A 950 kg wafer-coating machine stands in a frame. Four rails run its full depth, two at floor level and two under the roof.

- Datum: front face of the front posts. Steel posts, 50 mm square, stand centred at 25, 1,045, 1,890 and 2,600 mm. The rail's ends finish flush with the outer faces of the end posts.
- Roof sheets lie on the upper pair. They have 6.5 mm screw holes over the rail's middle at 101, 944, 1,146, 1,789, 1,991 and 2,524 mm, and come off from above.
- When the machine is rolled, each side rests on casters at 105 and 2,520 mm and carries half the mass, taken as evenly spread.
- Indoor clean room.
- 48 a year.

The rail ties four posts together, carries the machine between its casters and holds the roof. I saw it from 50 × 50 × 3 mm S235 box tube, 2,625 mm long, which matches the posts and welds to them directly.

Half of 950 kg weighs 4,660 N. If one lower rail carried that alone, the moment would be 4,660 × 2,415 / 8 = 1.41 million N mm. At a screw hole the section modulus is about 7,400 mm³, so the stress is 190 MPa, below the steel's 235 MPa. Posts and upper rail relieve it further.

The roof's M5 screws go into threads in the upper wall. Its 3 mm give almost four turns, enough for light sheets, and no nut is needed inside the tube. All four rails are drilled alike, so one jig serves them; the lower pair's threads stay empty. There is also an 8 mm hole in the lower wall near the front end. Powder coat follows welding, with the threads masked.

The part in CadQuery (millimetres):

```python
"""Long rail."""

import cadquery as cq

DEPTH = 2665
FOLD = 20
SEAM = 1

TUBE, TUBE_WALL, TUBE_R, TUBE_VENT = 50, 3, 4.5, 8
POST_Y = (FOLD + TUBE / 2, 1065, 1910, DEPTH - FOLD - TUBE / 2)
ROOF_SPANS = [(FOLD + SEAM, POST_Y[1] - SEAM), (POST_Y[1] + SEAM, POST_Y[2] - SEAM), (POST_Y[2] + SEAM, DEPTH - FOLD - SEAM)]
ROOF_SCREW_Y = [y for a, b in ROOF_SPANS for y in (a + 100, b - 100)]


def box_tube(start, end):
    """Frame tube along an axis from its origin, with a vent hole for welding."""
    length = end - start
    inside = TUBE - 2 * TUBE_WALL
    bore = (
        cq.Workplane("XY")
        .box(inside, length, inside, centered=(True, False, True))
        .edges("|Y")
        .fillet(TUBE_R - TUBE_WALL)
    )
    vent = cq.Workplane("XY").center(0, 25).circle(TUBE_VENT / 2).extrude(-TUBE)
    return (
        cq.Workplane("XY")
        .box(TUBE, length, TUBE, centered=(True, False, True))
        .edges("|Y")
        .fillet(TUBE_R)
        .cut(bore)
        .cut(vent)
    )


def make_long_rail():
    """Those of base and top are drilled alike, in one jig."""
    screw_holes = (
        cq.Workplane("XY")
        .pushPoints([(0, y - FOLD) for y in ROOF_SCREW_Y])
        .circle(5 / 2)
        .extrude(TUBE)
    )
    return box_tube(FOLD, DEPTH - FOLD).cut(screw_holes)


result = make_long_rail()
```
